Design the plate on which a coil spring presses a robot's wheel rocker down. The same plate meets a rubber-like buffer underneath when the rocker drops far.

- Datum: the axis of an upright 16 mm rod, fixed to the chassis, that guides spring and buffer.
- Rocker: a 15 mm steel web behind the rod. Its end stands up as a hook 10 mm high, from 34 to 22 mm behind the axis; the seat joins it there.
- Motion: the rocker turns about an axle 296 mm behind the rod and 6 mm below the seat's underside, 3° down and 2° up.
- Spring: 26 mm outside, 75 to 335 N.
- Buffer: 32 mm outside, about 1.85 kN upward at the end of travel.
- 1,000 a year.

The buffer sets the thickness, since its load is over five times the spring's. It acts 22 mm beyond the end of the hook: 1,850 × 22 = 41 Nm. A plate 36 mm wide and 10 mm thick has 600 mm³ there and sees 68 MPa. S355, laser-cut, is ample and welds to the rocker.

A notch 15.2 mm wide and 12 mm deep slips round the hook. It places the seat and gives weld on three sides.

The rod stands still while the seat swings. At 2° up the seat's top moves back by 0.7 mm, so the rod's hole is 19 mm, 1.5 mm clear all round.

With that much play the hole cannot centre the spring. A recess of 27 mm, 2 mm deep, holds its end coil instead. It is counterbored before welding, while the part still lies flat. The front corners are rounded by 12 mm.

CAD program (OpenSCAD, mm):

```openscad
// Spring seat. Drawn about the spring's rod. The spring stands in its recess, and its underside meets the buffer.

$fn = 96;

eps = 0.01;

TENON_PLAY = 0.2;
WEB_T = 15;
STOP_Y = 66;
STOP_T = 12;
SPRING_Y = 116;
SPRING_SEAT = [36, 52, 10];
SPRING_HOLE = 19;
SPRING_RECESS = [27, 2];  // diameter, depth
HOOK_Y = STOP_Y + STOP_T + 4;
HOOK_L = 12;  // the tongue's end stands up in a notch of the spring's seat
CORNER_R = 12;


// Cuts a round hole down from height z.
module drill(z, d, depth) {
    translate([0, 0, z - depth])
        cylinder(d = d, h = depth + eps);
}

module spring_seat_blank() {
    width = SPRING_SEAT[0];
    length = SPRING_SEAT[1];
    rear = HOOK_Y - SPRING_Y;
    notch = WEB_T + TENON_PLAY;

    difference() {
        hull() {
            translate([-width / 2, rear])
                square([width, length - CORNER_R]);
            for (side = [-1, 1])
                translate([side * (width / 2 - CORNER_R), rear + length - CORNER_R])
                    circle(r = CORNER_R);
        }
        translate([-notch / 2, rear - eps])
            square([notch, HOOK_L + eps]);
        circle(d = SPRING_HOLE);
    }
}

difference() {
    linear_extrude(height = SPRING_SEAT[2])
        spring_seat_blank();
    drill(SPRING_SEAT[2], SPRING_RECESS[0], SPRING_RECESS[1]);
}
```
